At the left end of a gluing machine's bridge, one plate joins the hollow beam to its upright; it takes 150 N down and 16 N m that tips the beam forward. Heights h run from the beam's middle and depths d forward from its rail seat. The upright has M6 at h ±40, d 17 and −53, and 5 mm dowels at h ±28, d 23; the beam's end stands 10.5 mm from it, and its back, at d −36, takes M6 27 mm and a dowel 17 mm from the upright, at h ±44 and −44. Sheet covers leave 102.6 mm of height between them and d −61.8 to 30.8, and need M3 at h ±30 behind and at d 25 above and below. A harness 50 by 16 mm passes behind the beam around d −47, two M3 belt-tension screws pass at h ±7.5, d 10, their heads bearing on the plate 4 mm in from the upright, and an M4 buffer post stands at h −20, d 22. Yearly need: 300.

The beam must drop onto its seat from the front and be screwed from behind. So the plate is 10 mm thick, with two pads that reach 24 mm along the beam's back, one high and one low. It is milled from a 6061 block, so that pads and upright face come square from one piece.

The pads' screws stand 88 mm apart, so 16 N m pulls one of them with 182 N. At the pad's root, 17.3 mm wide and 10 thick, that gives 182 × 17 / 288 = 11 MPa.

A reamed hole and a slot fit the upright's dowels, so their spacing cannot bind. A third dowel is pressed into the lower pad for the beam. The M6 heads are sunk 6.3 mm from inside.

A 52 by 18 mm window passes the harness. The outline fills the covers, which screw into its edges.

The part in CadQuery (millimetres):

```python
"""Idler end plate.

y is the height h and z the depth d; x runs along the beam from the plate's mid-thickness, so the upright's face is at x = -5.
"""

import math
import cadquery as cq

BOTH = (1, -1)
PITCH = {3: 0.5, 4: 0.7, 5: 0.8, 6: 1, 8: 1.25}  # ISO 261
CLEARANCE = {3: 3.4, 4: 4.5, 5: 5.5, 6: 6.6, 8: 9}  # ISO 273
COUNTERBORE = {3: 6.5, 4: 8, 5: 10, 6: 11}
DRILL_POINT = 118
DOWEL_TIGHT = 4.98
DOWEL_SLIP = 5.03
LIGHT = 1.2

UPRIGHT_X = 520
BEAM_H = 105
BEAM_BACK = 615
LAND_Y = 20
TENSION_SCREWS = [(-7.5, 10), (7.5, 10)]
X_SEAT = 552
END_T = 10
CORE_H = BEAM_H - 2 * LIGHT
CORE_DEEP = 36
PAD_L, PAD_T, PAD_EDGE, PAD_Y, PAD_SCREW, PAD_DOWEL = 24, 10, 34, 44, 17, 7  # the core's back lies on two pads of each end plate
BRIDGE_SLOT = 8.5
BRIDGE_SINK = 6.3
BRIDGE_SCREWS = [(y, z) for y in (-40, 40) for z in (17, -53)]
BRIDGE_DOWELS = [(28, 23), (-28, 23)]
HARNESS_WINDOW = (-26, 26), (-56, -38)
BEAM_FACE, BEAM_REAR = X_SEAT - UPRIGHT_X, X_SEAT - BEAM_BACK
BEAM_EAR_SCREW = 7
BEAM_REAR_SCREWS = (-30, 30)
X_BUFFER = (-LAND_Y, 22)

INNER = END_T / 2
REAR, FRONT = BEAM_REAR + LIGHT, BEAM_FACE - LIGHT


def block(x, y, z):
    size = [abs(b - a) for a, b in (x, y, z)]
    return cq.Workplane("XY").box(*size, centered=False).translate((min(x), min(y), min(z)))


def tapped(size, depth, runout=3):
    """A blind tapped hole, from the origin up along z."""
    pitch = PITCH[size]
    drill = round(size - pitch + 0.01, 1)
    bottom = depth + runout * pitch
    point = drill / 2 / math.tan(math.radians(DRILL_POINT / 2))
    return (
        cq.Workplane("XZ")
        .polyline([
            (0, 0),
            (size / 2, 0),
            (size / 2, depth),
            (drill / 2, depth),
            (drill / 2, bottom),
            (0, bottom + point),
        ])
        .close()
        .revolve(360, (0, 0), (0, 1))
    )


# plate with the harness window
plate = block((-INNER, INNER), (-CORE_H / 2, CORE_H / 2), (REAR, FRONT)).edges("|X").fillet(2)
plate = plate.cut(block((-INNER, INNER), *HARNESS_WINDOW).edges("|X").fillet(6))

# pads
for side in BOTH:
    plate = plate.union(
        block(
            (INNER, INNER + PAD_L),
            (side * PAD_EDGE, side * CORE_H / 2),
            (-CORE_DEEP - PAD_T, -CORE_DEEP),
        )
    )

# The second dowel of a pair stands in a slot that points to the first.
plate = plate.cut(
    cq.Workplane("YZ", origin=(-INNER, 0, 0))
    .center(*BRIDGE_DOWELS[1])
    .slot2D(2 + DOWEL_SLIP, DOWEL_SLIP)
    .extrude(BRIDGE_SLOT)
)

# screws and dowel of the pads
pad_face = cq.Workplane("XY", origin=(0, 0, -CORE_DEEP))
plate = (
    plate.copyWorkplane(pad_face)
    .pushPoints([(INNER + PAD_SCREW, side * PAD_Y) for side in BOTH])
    .hole(CLEARANCE[6], PAD_T)
    .copyWorkplane(pad_face)
    .pushPoints([(INNER + PAD_DOWEL, -PAD_Y)])
    .hole(DOWEL_TIGHT, PAD_T)
)

# holes through the plate, from its inner face
inner_face = cq.Workplane("YZ", origin=(INNER, 0, 0))
plate = (
    plate.copyWorkplane(inner_face)
    .pushPoints(BRIDGE_SCREWS)
    .cboreHole(CLEARANCE[6], COUNTERBORE[6], BRIDGE_SINK, END_T)
    .copyWorkplane(inner_face)
    .pushPoints(BRIDGE_DOWELS[:1])
    .hole(DOWEL_SLIP, END_T)
    .copyWorkplane(inner_face)
    .pushPoints([X_BUFFER])
    .hole(4, END_T)
)

# tapped holes in the rear edge and the two ends
for y in BEAM_REAR_SCREWS:
    plate = plate.cut(tapped(3, 5.6, runout=2).translate((0, y, REAR)))
for side in BOTH:
    plate = plate.cut(
        tapped(3, 6)
        .rotate((0, 0, 0), (1, 0, 0), side * 90)
        .translate((0, side * CORE_H / 2, BEAM_FACE - BEAM_EAR_SCREW))
    )

# tension screws, sunk from the upright's side
plate = (
    plate.copyWorkplane(cq.Workplane("ZY", origin=(-INNER, 0, 0)))
    .pushPoints([(z, y) for y, z in TENSION_SCREWS])
    .cboreHole(CLEARANCE[3], COUNTERBORE[3], 4, END_T)
)

result = plate
```
